Bolted to a diesel engine's flywheel, this part drives two V-belts.

Datum: the flywheel's mounting face; lengths run outward.
- The flywheel has a Ø63.9 spigot, 4 mm long, and three M10 threads on a 136 mm circle.
- The crankshaft's nut, 50 mm across flats, and the shaft's end stand out 23 mm in the middle.
- The belts are cogged, of section B (ISO 4183), and run at 37.5 and 56.5 mm.
- The driven pulley has a datum diameter of 163 mm and must turn at about 1,580 rpm when the engine runs at 2,600.
- Torque is 21.9 N m, with peaks of 24.5. The belts pull sideways with 800 N.
- It runs in the open, in dust.

A year's production takes 1,000.

The speeds fix the datum diameter: 163 × 1,580/2,600 = 99 mm, which makes 106 mm over the rim. Three M10 threads on 136 mm lie outside that, so the body needs ears. Grey iron, sand-cast round a core, gives body and ears in one piece and is a good running surface for belts. Plain belts of section B want a datum diameter of at least 125 mm; only cogged ones bend round 99 mm.

The Ø64 bore centres on the spigot and runs right through the 69 mm length, which leaves room for the crankshaft's nut. Under the 14.5 mm deep grooves 6.5 mm of iron remain. There are three grooves; the one nearest the flywheel, at 18.5 mm, stays empty.

The ears are 9 mm thick, with 2° of draft toward the flywheel. Belt pull tilts the pulley with 800 × 47 = 38 N m, which puts 2 × 38/(3 × 0.068) = 0.37 kN on the worst bolt, little for an M10. Groove edges are broken by 0.5 mm to spare the belts. At 2,600 rpm a casting has to be balanced after turning. A hand or sleeve can be drawn in where the belts meet the pulley, and the machine has no guard here yet. The base's designer is asked for a fixed one of 2 mm sheet steel, 920 mm long, 385 high and 100 deep, bolted to the base's front wall. It encloses the belts, both pulleys and the flywheel's face, through whose hollow a hand could otherwise reach the pulley from behind. Its front stands 85 mm from the datum, 16 mm clear of this pulley. Its back sheet, behind the belts, has 10 mm of room, between the flywheel's rim at 15 mm and the driven pulley at 25. Slots let the guard follow the engine, which slides 73 mm to fit and tighten the belts. The engine must not be started until the guard is on.

CAD program (FreeCAD, mm):

```python
"""Engine pulley."""

import FreeCAD as App
import Part
from FreeCAD import Vector
from math import atan2, cos, pi, radians, sin, sqrt, tan

EDGE_BREAK = 0.5
MILL_Y = 190
CASE_FRONT = 45
GASKET_T = 0.5
JOINT_FACE = CASE_FRONT + GASKET_T
PULLEY_AT = 204.5
DRIVER_D = 106
DRIVER_BORE = 64
DRIVER_L = 69
DRIVER_EAR = 9
DRIVER_PCD = 136
GROOVE_W, GROOVE_DATUM, GROOVE_DEPTH, GROOVE_PITCH, GROOVE_ANGLE = 14, 3.5, 14.5, 19, 34
FLYWHEEL_HUB = 13
BELT_Y = MILL_Y - JOINT_FACE - PULLEY_AT
DRIVER_GROOVES = [(0.5 - k) * GROOVE_PITCH - BELT_Y - FLYWHEEL_HUB for k in range(3)]
Z_AXIS = Vector(0, 0, 1)


def circle_of(pcd, count):
    return [App.Rotation(Z_AXIS, 360 * k / count).multVec(Vector(pcd / 2, 0, 0)) for k in range(count)]


def rims(part, radius):
    """The round edges of that radius."""
    return [edge for edge in part.Edges
            if isinstance(edge.Curve, Part.Circle) and abs(edge.Curve.Radius - radius) < 0.01]


def vee(depth):
    """Half the width of a belt groove, so far under the rim."""
    return GROOVE_W / 2 + (GROOVE_DATUM - depth) * tan(radians(GROOVE_ANGLE / 2))


def groove(d, z):
    """A belt groove, with both its edges broken."""
    r = d / 2
    flank = [(r + 1, vee(EDGE_BREAK) + EDGE_BREAK + 1), (r - EDGE_BREAK, vee(EDGE_BREAK)), (r - GROOVE_DEPTH, vee(GROOVE_DEPTH))]
    points = [Vector(u, 0, z + half) for u, half in flank] + [Vector(u, 0, z - half) for u, half in flank[::-1]]
    face = Part.Face(Part.makePolygon(points + points[:1]))
    return face.revolve(Vector(0, 0, 0), Z_AXIS, 360)


def driver_flange(z0, z1):
    """The engine pulley's three ears, with draft toward the face that bears on the flywheel."""
    def section(z):
        lean = (DRIVER_EAR - z) * tan(radians(2))
        rim = DRIVER_D / 2 + 5 - lean
        ear = 26 / 2 - lean
        blend = 10 + lean
        pitch = DRIVER_PCD / 2

        # centre of the blend between rim and ear, at (x, -y) and (x, y)
        y = ear + blend
        x = sqrt((rim + blend) ** 2 - y ** 2)
        a = atan2(y, x)
        mid = 3 * pi / 4 - a / 2

        edges = []
        for k in range(3):
            turn = App.Rotation(Z_AXIS, 120 * k)

            def at(u, v):
                return turn.multVec(Vector(u, v, z))

            start = at(rim * cos(a), -rim * sin(a))
            end = at(rim * cos(a), rim * sin(a))
            next_ear = at(rim * cos(2 * pi / 3 - a), rim * sin(2 * pi / 3 - a))
            edges += [
                Part.Arc(start, at(x + blend * cos(mid), -y + blend * sin(mid)), at(x, -ear)).toShape(),
                Part.LineSegment(at(x, -ear), at(pitch, -ear)).toShape(),
                Part.Arc(at(pitch, -ear), at(pitch + ear, 0), at(pitch, ear)).toShape(),
                Part.LineSegment(at(pitch, ear), at(x, ear)).toShape(),
                Part.Arc(at(x, ear), at(x + blend * cos(mid), y - blend * sin(mid)), end).toShape(),
                Part.Arc(end, at(rim * cos(pi / 3), rim * sin(pi / 3)), next_ear).toShape(),
            ]
        return Part.Wire(edges)

    return Part.makeLoft([section(z0), section(z1)], True, True)


body = Part.makeCylinder(DRIVER_D / 2, DRIVER_L)
body = body.makeFillet(1, [e for e in rims(body, DRIVER_D / 2) if e.CenterOfMass.z > DRIVER_L / 2])

part = driver_flange(0, DRIVER_EAR).fuse(body).removeSplitter()
for z in DRIVER_GROOVES:
    part = part.cut(groove(DRIVER_D, z))
part = part.cut(Part.makeCylinder(DRIVER_BORE / 2, DRIVER_L + 2, Vector(0, 0, -1)))  # sits on the flywheel's spigot
part = part.removeSplitter()
part = part.makeChamfer(EDGE_BREAK, rims(part, DRIVER_BORE / 2))
for p in circle_of(DRIVER_PCD, 3):
    part = part.cut(Part.makeCylinder(11 / 2, DRIVER_EAR + 2, p - Z_AXIS))

result = part
Part.show(result)
```
